- Front corner upright of a painted cabinet, 429 mm high. It carries the door's hinges.
- Datum: face towards the door opening (x = 0), front face (y = 0), mid-height.
- An 18 mm side panel with a 3 mm strip on its outside is glued on behind. Its front edge is at y = 26 and its inner face 5 mm outward of x = 0.
- A front rail butts on at top and bottom. Each has a connector bolt at z = ±197.5 (thread 11 mm long, for a 5 mm hole) and a 6 x 25 dowel at z = ±208, half its length in each piece; all at y = 9.
- Two butt hinges at z = ±128, 47 mm long, barrel 6.5 mm. The pin is 3 mm in front of the face and 1 mm clear of x = 0; the leaf reaches y = 13. Screws 3 x 16 at y = 7.5, 15 mm above and below each hinge's middle.
- The door weighs 15 N and pulls the upper hinge out with 11 N.
- Router cutter 7 mm; steamy room; 20,000 a year.

The corner should show no open joint on the front, so the post is one piece of MDF, 26 mm wide, covering panel and strip together. It is sawn from 36 mm board. A rebate 21 mm wide and 10 mm deep leaves a 5 mm tongue that laps the panel's inner face and adds glue area.

The hinge barrel's radius is 3.25 mm and the pin is only 1 mm off the post, so each leaf is let in by 2.25 mm. The recess is 47.5 mm long, runs 13.5 mm back from the front face and has the cutter's 3.5 mm radius in its inner corners. Screw pilots are 2.1 mm and go 16 mm in from its floor.

Connector holes are 12 mm deep and dowel holes 14.5 mm, both a little more than their fittings need. The front edges and the outer seam are eased by 0.5 mm, so that paint holds on them.

The model, in OpenSCAD:

```openscad
// Right post.

$fn = 96;

HEIGHT = 483;
BOARD = 15; // sheets of moisture-resistant MDF
THIN = 3;
CROWN_H = 24;
BODY_H = HEIGHT - 2 * BOARD - CROWN_H;
POST = 26; // widths of uprights and rails
RAIL = 28;
PANEL = 18; // thickness of side panels and front rails
TONGUE = 10; // the post's lap on the panel's inner face
OPEN_H = BODY_H - 2 * RAIL;
EASE = 0.5;
ROUTER_R = 3.5; // what the cutter leaves in inside corners
PILOT = 2.1;
DOWEL = 6;
DOWEL_BORE = 14.5;
STUD_BORE = 5;
STUD_L = 11;
RAIL_Z = (OPEN_H + RAIL) / 2; // a front rail's middle
RAIL_CAM = -3; // its cam and dowel, outward from there
RAIL_DOWEL = 7.5;
GAP = 2;
HINGE_L = 47;
BARREL = 6.5;
HINGE_UP = 128;
HINGE_PROUD = 3;
LEAF_W = 16;
HINGE_HOLES = [-15, 15];
MORTISE = (BARREL - GAP) / 2;
MORTISE_L = HINGE_L + 0.5;
MORTISE_W = LEAF_W + 0.5 - HINGE_PROUD;
HINGE_SCREWS = [for (z = [-HINGE_UP, HINGE_UP], dz = HINGE_HOLES) z + dz];
EPS = 0.01;

// Flat-bottomed holes, with mouths given as [y, z].
module bore(d, depth, mouths, x = 0) {
    for (m = mouths)
        translate([x - depth, m[0], m[1]])
            rotate([0, 90, 0])
                cylinder(d = d, h = depth + EPS);
}

// Inner face at x = 0, front at y = 0.
module post() {
    difference() {
        // sawn in one piece from 36 mm board
        linear_extrude(BODY_H, center = true)
            polygon([
                [-POST + EASE, 0],
                [-EASE, 0],
                [0, EASE],
                [0, POST + TONGUE],
                // rebate for the side
                [-POST + PANEL + THIN, POST + TONGUE],
                [-POST + PANEL + THIN, POST],
                [-POST + EASE, POST],
                [-POST, POST - EASE],
                [-POST, EASE]
            ]);
        bore(DOWEL, DOWEL_BORE, [for (s = [-1, 1]) [PANEL / 2, s * (RAIL_Z + RAIL_DOWEL)]]);
        bore(STUD_BORE, STUD_L + 1, [for (s = [-1, 1]) [PANEL / 2, s * (RAIL_Z + RAIL_CAM)]]);
    }
}

// hinge mortises
module mortises() {
    for (z = [-HINGE_UP, HINGE_UP])
        translate([-MORTISE, 0, z])
            rotate([90, 0, 90])
                linear_extrude(MORTISE + EPS)
                    offset(r = ROUTER_R)
                        square([2 * (MORTISE_W - ROUTER_R), MORTISE_L - 2 * ROUTER_R], center = true);
}

difference() {
    post();
    mortises();
    bore(PILOT, 16, [for (z = HINGE_SCREWS) [BOARD / 2, z]], x = -MORTISE);
}
```
